The gantry's welded bridge lands on an end carriage at each side. I want the piece that is welded under the bridge there and makes the bolted joint. Datum: the front face of the main beam, y rearward.

- **Above:** the beam from y = 0 to 250, and two deck tubes from 336 to 436 and from 993 to 1,093. All have their undersides level.
- **Below:** the carriage's flat top, 180 wide, from y = 95 to 1,215. It has M12 threads 110 apart across, at y = 293, 655 and 957, and 10 mm dowels on its centreline at y = 485 and 835.

The beam's end presses down with 3 kN, partly ahead of the carriage. Up to 7.1 kN acts along y and reverses at every stop. The bridge comes off for transport and must return to the same place. We need 20 a year.

One flat bar under all three tubes gives the bridge a single face to stand on. It is 180 mm wide like the carriage and 1,092 mm long, from the beam's front to the rear tube.

The first 95 mm overhang the carriage. If the whole 3 kN stood at the tip, a 20 mm bar would see 3,000 x 95 / 12,000 = 24 MPa.

Six 13.5 mm holes pass the M12 screws between the tubes, where a key can reach them. The two dowels take the thrust and put the bridge back in place: 7,100 / (2 x 78.5) = 45 MPa in shear.

Bright bar comes flat, but the welds to the tubes all lie on its upper side and bend it. So the seat starts as S235 flat bar 25 mm thick, sawn to length. Once the bridge is welded, the undersides of both its seats are milled in one setting, which leaves them 20 mm thick. The holes are drilled and the dowel holes reamed once the bridge is welded, so that weld shrinkage doesn't shift them.

CAD program (FreeCAD, mm):

```python
"""Beam seat; y = 0 lies 335 behind the beam's front face, and z = 0 is the top face, under the tubes."""

import FreeCAD as App
import Part
from FreeCAD import Vector

T15 = 1.52
CLEAR = {3: 3.4, 4: 4.5, 5: 5.5, 6: 6.6, 8: 9, 10: 11, 12: 13.5, 16: 18}  # clearance holes, ISO 273 medium up to M12
TRUCK_W = 180
BEAM_SEAT_T, BEAM_SEAT_BOLTS, BEAM_SEAT_YS, BEAM_DOWELS = 20, 110, (-42, 320, 622), (150, 500)
COVER_D = 760
BEAM_FRONT = -335
DECK_D = COVER_D - 2 * T15
DOWEL_D = 10
Z = Vector(0, 0, 1)


def about(middle, size):
    return middle - size / 2, middle + size / 2


def grid(xs, ys, zs):
    """Every point with one of these x, y and z."""
    xs, ys, zs = ([v] if isinstance(v, (int, float)) else v for v in (xs, ys, zs))
    return [Vector(x, y, z) for x in xs for y in ys for z in zs]


def block(xs, ys, zs):
    """A box between limits; a single number is a size about zero."""
    spans = [about(0, v) if isinstance(v, (int, float)) else sorted(v) for v in (xs, ys, zs)]
    return Part.makeBox(*(b - a for a, b in spans), Vector(*(a for a, b in spans)))


def rods(d, points, way, length):
    return [Part.makeCylinder(d / 2, length, p, way) for p in points]


seat = block(TRUCK_W, (BEAM_FRONT, DECK_D), (-BEAM_SEAT_T, 0))
seat = seat.cut(rods(CLEAR[12], grid(about(0, BEAM_SEAT_BOLTS), BEAM_SEAT_YS, 0), -Z, BEAM_SEAT_T))
seat = seat.cut(rods(DOWEL_D, grid(0, BEAM_DOWELS, 0), -Z, BEAM_SEAT_T))

result = seat
Part.show(result)
```
